A film magazine's feed spool is braked so that the film stays tight. A small pad is pushed against a drum by a spring, which a hand screw sets. This piece holds and guides all three under the magazine. Datum: the drum's axis and the magazine's flat underside; x points away from the drum.
- Drum: 38 across; its rim runs between 1.5 and 7 below the underside.
- Pad: 4.3 across, 6 long. Spring: 3.5 across, 8 long when set, with the knob 1 mm off its seat. Screw: M4 × 20. All lie on one line along x, 4.5 below the underside.
- The knob on the screw seats at x 45 when the brake is full on, and backs off 3 mm from there.
- The setting must not creep; an M3 × 8 screw with a nylon tip is at hand.
- Magazine: two M3 threads at x 26, 6.5 each side of the line, in a 4 mm floor.
- Force: up to 5 N along the line.
- Two a year.

One block, 25 × 21 × 8.5, does the guiding, the adjusting and the stopping, so only one piece has to be lined up with the drum. It starts 1 mm from the rim, which keeps the pad supported almost to its tip, and ends at x 45, where the knob seats.

A single line of holes runs through it. The first 16 mm are opened to 4.5, an easy slide for the pad; the last 9 are tapped M4. Pad and spring go in from the drum's end and never pass the thread. Even with the knob backed off, the screw's end stays in front of the thread, so the spring can't catch in it.

The nylon-tipped screw comes in from the side at 19 from the front, within the tapped length, and rubs on the M4 thread.

The fixing holes are counterbored 4 deep. An M3 × 8 then reaches 3.5 into the 4 mm floor and doesn't touch the film inside. At 5 N, 6061 is plenty, milled and drilled from bar.

CAD program (FreeCAD, mm):

```python
"""Brake bar. Its top lies on z = 0, against the magazine's floor; x counts from its front, 20 from the drum's axis. Spring and pad go in from the front, and never pass the thread."""

import FreeCAD as App
import Part
from FreeCAD import Vector

CLEAR = {1.6: 1.8, 2: 2.4, 2.5: 2.9, 3: 3.4, 4: 4.5, 6: 6.6}
BRAKE_L = 25
BRAKE_W = 21
BRAKE_H = 8.5
BRAKE_Z = -4.5
BRAKE_SCREW = (6, 6.5)
BRAKE_THREAD_L = 9
DRAG_X = 19
SIDES = (-1, 1)
X, Y, Z = Vector(1, 0, 0), Vector(0, 1, 0), Vector(0, 0, 1)


def holes(shape, points, along, d, depth):
    """Holes that start at the points."""
    for p in points:
        shape = shape.cut(Part.makeCylinder(d / 2, depth, Vector(*p), along))
    return shape


bar = Part.makeBox(BRAKE_L, BRAKE_W, BRAKE_H, Vector(0, -BRAKE_W / 2, -BRAKE_H))
bar = holes(bar, [(BRAKE_L, 0, BRAKE_Z)], -X, 4, BRAKE_L)
bar = holes(bar, [(0, 0, BRAKE_Z)], X, CLEAR[4], BRAKE_L - BRAKE_THREAD_L)
bolts = [(BRAKE_SCREW[0], side * BRAKE_SCREW[1], -BRAKE_H) for side in SIDES]
bar = holes(bar, bolts, Z, CLEAR[3], BRAKE_H)
bar = holes(bar, bolts, Z, 6, 4)
bar = holes(bar, [(DRAG_X, -BRAKE_W / 2, BRAKE_Z)], Y, 3, BRAKE_W / 2)

result = bar.removeSplitter()
Part.show(result)
```
